A bench heater cools its hot tray by drawing room air along fins below it. This part leads the air from the fins' rear end to a fan, which should draw as little as possible from elsewhere. We need 2,000 a year.

Positions in mm from the steel floor under the middle of the fins' end: x right, y back, z up.

- Fins: 94.8 wide, z 4 to 28, ending at y 0. The tray's solid plate lies above them and ends there too.
- Felt pad: on the floor under the fins, 94 wide and 3 thick, also ending at y 0.
- Fan: 60 square with a 57 bore, centred at x 12, z 33.5; its face is at y 19.5.
- Floor: flat, with 3.5 holes at x −22 and 46, y 21.2, to hold the part.
- Room: up to z 70; a mains inlet begins at x 50.
- The tray reaches 100 °C, or 120 °C in a fault, and must not be touched.
- The fan's suction is 140 Pa at most.

The fins are wide and low, while the fan is narrower, taller and 12 mm off centre. So the duct is two boxes run together: 99 mm wide at the fins and 64 mm at the fan. Both are 18.5 mm deep at the floor, which leaves 0.5 mm to the tray and 0.5 mm to the fan there. The walls' draft of 0.5° widens these gaps upward, to 0.7 mm at the top of the fins and 1.0 mm at the top of the fan's bore, and the fan draws some air through them.

It is moulded in glass-filled PBT, which stays stiff beside a tray at 120 °C. Suction hardly loads it: 140 Pa on 64 × 66 mm is 0.6 N, so walls of 1.6 mm are ample.

The underside is open, because the steel floor closes it and the core can draw out downward. For the same reason the round mouth to the fan runs straight down to the floor. That would leave a 3.5 mm gap under the fan, so a bar 3 mm high crosses behind the mouth and closes all but 0.5 mm.

Two posts beside the fan, 0.8 mm clear of it, take screws from below.

The part in build123d (millimetres):

```python
"""Duct. The brief's datum lies at (0, 139, 11.5) here; the axes point the same way."""

from math import radians, tan
from build123d import *

RIB_DRAFT = 0.5
TRAY_Z = 53.5
TRAY_T = 14
TRAY_YS = (-49, 139)
FINS = 16
FIN_PITCH = 6.2
FIN_ROOT = 1.8
SHEET = 1.5
FLOOR_Z = 10
PANEL_Y = 185
FLOOR_TOP = FLOOR_Z + SHEET
FAN_AT = (12, 45)
FAN = 60
FAN_T = 25
FAN_BORE = 57
DUCT_WALL, DUCT_YS, DUCT_SCREW_X = 1.6, (TRAY_YS[1] + 0.5, PANEL_Y - SHEET - FAN_T - 0.5), 34
UP = (Align.CENTER, Align.CENTER, Align.MIN)


def slab(size, radius, y, z0, z1, draft, x=0):
    """A rounded box that has its size at z0 and narrows toward z1."""
    with BuildPart() as box:
        with BuildSketch(Plane((x, y, z0), (1, 0, 0), (0, 0, z1 - z0))):
            RectangleRounded(*size, radius) if radius else Rectangle(*size)
        extrude(amount=abs(z1 - z0), taper=draft)
    return box.part


def pilot(d, depth):
    """A cored hole with its mouth at z = 0."""
    return Solid.make_cone(d / 2, d / 2 - depth * tan(radians(RIB_DRAFT)), depth)


DUCT_SCREWS = [(FAN_AT[0] + s * DUCT_SCREW_X, DUCT_YS[1] + 2.2) for s in (-1, 1)]
FINS_W = (FINS - 1) * FIN_PITCH + FIN_ROOT


def duct_form(inset=0):
    """The duct as a solid, its faces, except the underside, moved in by inset: as wide as the fins below, as wide as the fan above."""
    y, depth, rim = sum(DUCT_YS) / 2, DUCT_YS[1] - DUCT_YS[0] - 2 * inset, DUCT_WALL + 0.5 - inset
    with BuildPart() as form:
        add(slab((FINS_W + 2 * rim, depth), 0, y, FLOOR_TOP, TRAY_Z - TRAY_T + rim, RIB_DRAFT))
        add(slab((FAN + 2 * rim, depth), 0, y, FLOOR_TOP, FAN_AT[1] + FAN / 2 + rim, RIB_DRAFT, FAN_AT[0]))
    return form.part


def duct_ports():
    """The duct's mouths, to the fins and to the fan, and its two screw holes; all run out downward."""
    with BuildPart() as ports:
        with Locations(*[(*p, FLOOR_TOP) for p in DUCT_SCREWS]):
            add(pilot(2.4, 9))
        add(slab((FINS_W, 8), 0, DUCT_YS[0], FLOOR_TOP - 1, TRAY_Z - TRAY_T, RIB_DRAFT))
        with BuildSketch(Plane.XZ.offset(-DUCT_YS[1])):
            with Locations(FAN_AT):
                Circle(FAN_BORE / 2)
                Trapezoid(FAN_BORE + 0.8, FAN_AT[1], 90 - RIB_DRAFT, align=(Align.CENTER, Align.MAX))
        extrude(amount=4)
    return ports.part


with BuildPart() as duct:
    add(duct_form())
    with Locations(*[(*p, FLOOR_TOP) for p in DUCT_SCREWS]):
        Cone(3.2, 3, 11, align=UP)
    add(duct_form(DUCT_WALL), mode=Mode.SUBTRACT)
    with Locations((FAN_AT[0], DUCT_YS[1] + 0.5, FLOOR_TOP)):  # closes the gap under the fan
        Box(2 * DUCT_SCREW_X, 3, 3, align=UP)
    add(duct_ports(), mode=Mode.SUBTRACT)

result = duct.part
```
